This is the face and both sides of a toy robot's box head. The face must be readable in one colour of paint. Heights count from the chin; x is across, y rearward from the head's centre.

- The head is 24.5 mm wide, 24 mm deep and 30.4 mm high outside.
- A second piece forms back, top and bottom, all 0.25 mm thick. It has 3.3 mm notches for fastening: in the top's front edge at x ±6.5, and in the back's side edges at heights 7.5 and 23.
- That piece's flaps wrap the sides for 3 mm at top and bottom, so the sides stay flat there. At the chin its tab folds up against the face to a height of 1 mm.
- Each side takes an ear with two tabs, 2.2 mm high and 0.25 mm thick, at y ±5.5, height 17.7.
- Features may stand up to 2.5 mm out of the face.
- The robot may be lifted by its head, 1 N.
- 20,000 needed yearly.

With a single colour, only shadows can draw the face, so every feature is raised from the sheet. The piece is one blank of 0.25 mm DC01 steel; a die raises the features and folds the two sides, and it is painted afterwards.

Brows stand 0.7 mm proud, eyes 0.5 and the mouth 0.8. Their sides slope at 45°, which gives a clear edge to the light without stretching the sheet down a steep wall. The nose is part of a cone whose axis lies 1.2 mm behind the face. It fades out at the top and stands about 1.8 mm proud near its lower end, where it is open below.

The front corners have an inside radius of 0.5 mm, so that the head looks like a box. Six tabs, 3 mm wide, hold the closing piece: two at the top and two on each side's rear edge. The ear slots are 2.5 × 0.55 mm. There is also a slot of 3.6 × 1 mm below the mouth.

The part in build123d (millimetres):

```python
"""Head."""

from functools import cache
from math import pi, radians, tan
from build123d import *

tin = 0.25
fold_r = 0.2  # inside radius of tabs and flaps
corner_r = 0.5  # inside radius of the head's front corners
tab_w = 3.0
tab_l = 2.2
slot_play = 0.15  # each side of a tab
head_w, head_d, head_h = 24.5, 24.0, 30.4
head_top_tab_x, head_back_tabs = 6.5, (7.5, 23.0)
brow = (6.2, 25.5, 9.0, 2.6, 0.7)  # x, height, width, depth of the outline, relief
eye = (6.0, 20.1, 7.4, 4.8, 0.5)
mouth = (0.0, 5.0, 11.2, 5.0, 0.8)
nose_z, nose_l, nose_r, nose_sunk, nose_under = 10.2, 8.8, 3.1, 1.2, 0.9  # a cone whose axis lies behind the face
nostril, nostril_out = (2.8, 0.9), 0.65  # the nose is open below
chin_slot = (3.6, 1.0)
chin_slot_z = 1.5
ear_d = 11.4
ear_z = 17.7
ear_tab_w = 2.2
X, Y, Z = Vector(1, 0, 0), Vector(0, 1, 0), Vector(0, 0, 1)
SIDES = (1, -1)


def sheet_edge(at, out, up):
    """A sheet's edge: its middle on the face that it folds toward, the way out of the sheet, and the side it folds to."""
    return Plane(origin=at, x_dir=Vector(out).cross(Vector(up)), z_dir=up)


@cache
def leaf(width, length, corner=0.0, t=tin):
    """Flat sheet that runs on from an edge, its far corners rounded."""
    with BuildPart() as sheet:
        Box(width, length, t, align=(Align.CENTER, Align.MIN, Align.MAX))
        if corner:
            fillet(sheet.edges().filter_by(Axis.Z).group_by(Axis.Y)[-1], corner)
    return sheet.part


@cache
def flange(width, length, corner=0.0, r=fold_r, t=tin, angle=90):
    """A bend that starts at an edge, and the flat beyond it."""
    with BuildPart() as sheet:
        with BuildSketch(Plane.XZ):
            Rectangle(width, t, align=(Align.CENTER, Align.MAX))
        revolve(axis=Axis((0, 0, r), X), revolution_arc=angle)
        with Locations(Pos(0, 0, r) * Rot(angle, 0, 0) * Pos(0, 0, -r)):
            add(leaf(width, length, corner, t))
    return sheet.part


@cache
def tab(through, shut, width=tab_w, length=tab_l, r=fold_r, t=tin):
    """A tab that passes a sheet `through` thick: folded down on it when shut, straight as it leaves the die."""
    corner = min(width / 3, length / 2)
    if not shut:
        return leaf(width, through - r + pi / 2 * (r + t / 2) + length, corner, t)
    with BuildPart() as sheet:
        add(leaf(width, through - r, 0, t))
        with Locations((0, through - r)):
            add(flange(width, length, corner, r, t))
    return sheet.part


def notches(size, *places):
    with Locations(*places):
        Box(*size, mode=Mode.SUBTRACT)


def slot_for(width, t=tin):
    return width + 2 * slot_play, t + 2 * slot_play


face_plane = Plane.XZ.offset(head_d / 2)
ear_slots = [(s * (ear_d / 2 - tin / 2 - 0.05), ear_z) for s in SIDES]


def head_form(under=0.0, past=0.0):
    """Face and sides as a solid, with brows, eyes, mouth and nose raised."""
    lean = under * tan(radians(22.5))
    with BuildPart() as form:
        with BuildSketch(Plane.XY.offset(tin - past)) as outline:
            with Locations((0, -head_d / 2 + under)):
                Rectangle(head_w - 2 * under, head_d - tin - under + past, align=(Align.CENTER, Align.MIN))
            fillet(outline.vertices().group_by(Axis.Y)[0], corner_r + tin - under)
        extrude(amount=head_h - 2 * tin + 2 * past)
        for x, z, width, depth, high in (brow, eye, mouth):
            with BuildSketch(face_plane.offset(-under)):
                with Locations(*{(x, z), (-x, z)}):
                    RectangleRounded(width - 2 * lean, depth - 2 * lean, high + tin - lean)
            extrude(amount=high, taper=45)
        with BuildSketch(Plane((0, -head_d / 2 + nose_sunk, nose_z), Y, X)) as nose:
            half = [(0, -nose_under), (nose_sunk, -nose_under), (nose_r, 0), (nose_sunk, nose_l), (0, nose_l)]
            Polygon(*half, *[(-r, z) for r, z in half[-2:0:-1]], align=None)
            fillet(nose.vertices().filter_by_position(Axis.Y, -tin, tin), 2 * tin)
            if under:
                offset(amount=-under, kind=Kind.INTERSECTION)
            split(bisect_by=Plane.YZ)
        revolve(axis=Axis((0, -head_d / 2 + nose_sunk, 0), Z))
    return form.part


shut = True

inside, rear = head_w / 2 - tin, head_d / 2 - tin
with BuildPart() as head:
    add(head_form())
    add(head_form(tin, 1), mode=Mode.SUBTRACT)
    notches((chin_slot[0], 1, chin_slot[1]), (0, -rear, chin_slot_z))
    notches((*nostril, 2 * nose_under), (0, -head_d / 2 - nostril_out, nose_z - nose_under / 2))
    for_top = [sheet_edge((s * head_top_tab_x, -rear, head_h - tin), Z, Y) for s in SIDES]
    for_back = [sheet_edge((s * inside, rear, z), Y, -s * X) for s in SIDES for z in head_back_tabs]
    with Locations(*for_top, *for_back):
        add(tab(tin, shut))
    notches((2 * head_w, *slot_for(ear_tab_w)[::-1]), *[(0, y, z) for y, z in ear_slots])

result = head.part
```
